Design the lower half of the one sealed box in a pool robot. It must stay dry at 2 m (0.2 bar), in chlorinated water. 40,000 a year.

Datum: the box's centre in plan, and the tub's floor.

- Two gearmotors, 36 across and 68 long, shafts outward, 20.5 ahead at height 74. Their faces are 126 from the middle, with noses 16 across.
- On each 8 mm shaft: two 18 × 5 seals from 135 outward, then a pressed-in bush, 19 across. The pinion outside pushes with 32 N.
- Side frames: sockets of 24.3 bore round each shaft, 151 to 161 from the middle.
- Battery, 70 × 113 × 38.5, with a circuit board tray over it.
- Cover at height 99, on a 3 mm silicone cord.
- Tub screws from below at (±30, ±48).
- Screws from above, into bosses that end at height 52: the motors' brackets at (−26, ±104) and (−8, ±104), the tray at (−34, ±73) and (−8, ±73).

Room: 49 ahead and 51 behind up to height 60; 70 each way above 85; 142 to each side, or 154 above 85.

Two motors end to end need a long box, but only the battery needs depth. So it is a trough 262 mm long inside, with a 120 mm pit in the middle for the battery and a shelf either side under the motors.

Glass-filled PP is stiff and takes up almost no water. At 3.5 mm, the pit's floor sees about 0.43 × 0.02 MPa × 84² / 3.5² = 5 MPa at 2 m.

On each side a 24 mm spigot reaches out into the frame's socket. One core pin forms the seats of the motor's nose, both seals and the bush, so the shaft runs true in its seals. The bush sits at the spigot's end, next to the pinion whose push it carries.

The rim has a groove 2.3 mm deep, which squeezes the cord by 23 %, and a flange with fourteen screw bosses outside it. No screw hole runs through from the wet side to the dry. Two slides free the spigots.

CAD program (CadQuery, mm):

```python
"""Motor box. x runs forward, y to the left, z up; the origin lies 30 behind the box's centre and 16 below the upper face of the tub's floor."""

import math
import cadquery as cq

SIDES = (-1, 1)
DRAFT = 1
FINE_DRAFT = 0.6
WALL = 3
CORNER_R, ROOT_R = 1.5, 0.7  # inside corners between walls, and at the roots of ribs and bosses
PILOT = {2.9: 2.3, 3.5: 2.7, 4.2: 3.3}
BOSS = {2.9: 6, 3.5: 7.2, 4.2: 8.4}
WHEELBASE, AXLE_Z = 205, 90
AXLE_X = WHEELBASE / 2
MODULE = 2
RING_TEETH = 67
PINION_TEETH = 15
GEAR_CENTRES = MODULE * (RING_TEETH - PINION_TEETH) / 2
DRIVE_X = AXLE_X - GEAR_CENTRES
FLOOR_Z = 13
BOX_X, BOX_L, BOX_W, BOX_R, BOX_WALL, BOX_TOP = 30, 87, 262, 10, 3.5, 115
SHELF_Z, PIT_Z, PIT_W, DECK_Z, FOOT_Z = 60, 27, 120, 68, FLOOR_Z + WALL
BOX_FLANGE = 14.5
BOX_SCREW_OUT = 9.7
CORD_OUT = 3.5
GROOVE = (3.9, 2.3)
BOX_CORNER = (BOX_R + BOX_SCREW_OUT) * math.sqrt(0.5) - BOX_R
BOX_SCREWS = [(BOX_X + s * (BOX_L / 2 + BOX_SCREW_OUT), y) for s in SIDES for y in (-81, -27, 27, 81)] + [(BOX_X, s * (BOX_W / 2 + BOX_SCREW_OUT)) for s in SIDES]
BOX_SCREWS += [(BOX_X + k * (BOX_L / 2 + BOX_CORNER), s * (BOX_W / 2 + BOX_CORNER)) for s in SIDES for k in SIDES]
BOX_FEET = [(BOX_X + x, s * 48) for x in (-30, 30) for s in SIDES]
MOTOR_NOSE = (16, 8)
BRACKET_SCREWS = [(4, 104), (22, 104)]
SEAL_Y, SEAL_D, SEAL_W, SPIGOT_D, SPIGOT_END, SHAFT_BUSH_D = 135, 18, 5, 24, 162, 19
BATTERY_X = 28
BATTERY_SIZE = (70, 113, 38.5)
TRAY_SCREWS = [(x, s * 73) for x in (-4, 22) for s in SIDES]


def tan(degrees):
    return math.tan(math.radians(degrees))


def post(d, root, tip, points=((0, 0),), draft=DRAFT):
    """Round posts along z, d across at their tips and wider toward their roots."""
    h = abs(tip - root)
    base = cq.Location(cq.Plane((0, 0, root), (1, 0, 0), (0, 0, tip - root)))
    solid = cq.Solid.makeCone(d / 2 + h * tan(draft), d / 2, h) if draft else cq.Solid.makeCylinder(d / 2, h)
    solid = solid.moved(base)
    return cq.Workplane().pushPoints(points).eachpoint(lambda at: solid.moved(at))


def pilot(screw, mouth, floor, points):
    """Deep pilot holes, with draft for their core pins."""
    return post(PILOT[screw] - abs(floor - mouth) * tan(FINE_DRAFT), mouth, floor, points, FINE_DRAFT)


def pad(length, width, radius, root, tip, at=(0, 0), draft=DRAFT):
    """A rounded rectangle of that size at its root, which narrows toward its tip (or widens, with a negative draft)."""

    def outline(less):
        sketch = cq.Sketch().rect(length - 2 * less, width - 2 * less)
        return sketch.vertices().fillet(radius - less) if radius else sketch

    end = outline(abs(tip - root) * tan(draft)).moved(cq.Location((0, 0, tip - root)))
    return cq.Workplane("XY", origin=(*at, root)).placeSketch(outline(0), end).loft(ruled=True)


def inside_corners(part, where=lambda edge: True):
    """Those sharp inside edges of a part that pass the test."""
    solid = part.val()

    def sharp_inside(edge):
        if edge.Length() <= 0.01 or not where(edge):
            return False
        faces = edge.ancestors(solid, "Face").Faces()
        if len(faces) != 2:
            return False
        middle = edge.positionAt(0.5)
        a, b = [face.normalAt(middle) for face in faces]
        # Out of one face and into the other leads into material only at an inside corner
        return math.degrees(a.getAngle(b)) > 30 and solid.isInside(middle + (a - b) * 0.01)

    return part.edges().filter(sharp_inside)


def at_height(z):
    """The test for edges that lie level at this height."""
    return lambda edge: all(abs(edge.positionAt(t).z - z) < 0.01 for t in (0, 0.5, 1))


def box_ring(out, z0, z1, draft=0):
    """The box's plan, so far outside its inner rim."""
    return pad(BOX_L + 2 * out, BOX_W + 2 * out, BOX_R + out, z0, z1, (BOX_X, 0), draft)


def box_form(out):
    """A long trough for the motors, with a pit in the middle for the battery."""
    lost = (BOX_TOP - SHELF_Z - CORNER_R) * tan(DRAFT) + 0.6
    pit = pad(BOX_L + 2 * (out - lost), PIT_W + 2 * out, 4 + out, SHELF_Z + CORNER_R, PIT_Z - out, (BOX_X, 0))
    pit = pit.faces("<Z").edges().fillet(CORNER_R + out)
    trough = box_ring(out, BOX_TOP, SHELF_Z - out, DRAFT).faces("<Z").edges().fillet(CORNER_R + out)
    return trough.union(pit)


def outboard(body):
    """A body on the drive axis at the right and left sides, with its z pointing out and y up."""
    places = [cq.Location(cq.Plane((DRIVE_X, 0, AXLE_Z), (-s, 0, 0), (0, s, 0))) for s in SIDES]
    return cq.Workplane().newObject([body.val().moved(place) for place in places])


mounts = [(x, s * y) for x, y in BRACKET_SCREWS for s in SIDES] + TRAY_SCREWS

body = box_form(BOX_WALL).union(box_ring(BOX_FLANGE, BOX_TOP, BOX_TOP - 4, DRAFT))
body = inside_corners(body, at_height(BOX_TOP - 4)).fillet(CORNER_R)

spigot = post(SPIGOT_D, BOX_W / 2, SPIGOT_END - 0.8, draft=FINE_DRAFT).union(post(SPIGOT_D - 1.6, SPIGOT_END - 0.8, SPIGOT_END, draft=45))
body = (
    body.union(post(BOSS[3.5], BOX_TOP - 4, BOX_TOP - 11, BOX_SCREWS))
    .union(post(BOSS[3.5], PIT_Z - BOX_WALL, FOOT_Z, BOX_FEET))
    .union(outboard(spigot))
)
body = inside_corners(body).fillet(ROOT_R)

groove = (
    box_ring(CORD_OUT + GROOVE[0] / 2, BOX_TOP, BOX_TOP - GROOVE[1])
    .cut(box_ring(CORD_OUT - GROOVE[0] / 2, BOX_TOP, BOX_TOP - GROOVE[1]))
    .faces("<Z").edges().fillet(0.4)
)
body = body.cut(box_form(0)).cut(groove)
body = body.union(post(BOSS[3.5], SHELF_Z, DECK_Z, mounts))
body = inside_corners(body, at_height(SHELF_Z)).fillet(ROOT_R)

# Ribs that locate the battery
length, width, _ = BATTERY_SIZE
ribs = cq.Workplane()
for y in (-36, 36):
    for edge, wall in ((BATTERY_X - length / 2 - 0.3, BOX_X - BOX_L / 2), (BATTERY_X + length / 2 + 0.3, BOX_X + BOX_L / 2)):
        ribs.add(pad(abs(wall - edge), 2.2, 0, PIT_Z, PIT_Z + 22, ((wall + edge) / 2, y), FINE_DRAFT))
reach = (PIT_W - width) / 2 - 0.3
for x in (-18, 18):
    for s in SIDES:
        ribs.add(pad(2.2, reach, 0, PIT_Z, PIT_Z + 22, (BATTERY_X + x, s * (PIT_W - reach) / 2), FINE_DRAFT))
body = body.union(ribs)

body = (
    body.cut(pilot(3.5, BOX_TOP, BOX_TOP - 11, BOX_SCREWS))
    .cut(post(PILOT[3.5], FOOT_Z, FOOT_Z + 8, BOX_FEET, 0))
    .cut(post(PILOT[3.5], DECK_Z, DECK_Z - 9.6, mounts, 0))
)

# One core pin forms the seats of the gearmotor's nose, both seals and the shaft's bush, so the shaft runs true in the seals
nose, seal, bush, inner = MOTOR_NOSE[0] / 2 + 0.04, SEAL_D / 2 - 0.04, SHAFT_BUSH_D / 2 - 0.04, SEAL_Y + 2 * SEAL_W
bore = (
    cq.Workplane("XZ")
    .polyline([
        (0, 125),
        (nose, 125),
        (nose, SEAL_Y),
        (seal, SEAL_Y),
        (seal, inner),
        (bush, inner + 1),
        (bush + (SPIGOT_END - inner - 1) * tan(FINE_DRAFT), SPIGOT_END),
        (0, SPIGOT_END),
    ])
    .close()
    .revolve(360, (0, 0, 0), (0, 1, 0))
)
result = body.cut(outboard(bore))
```
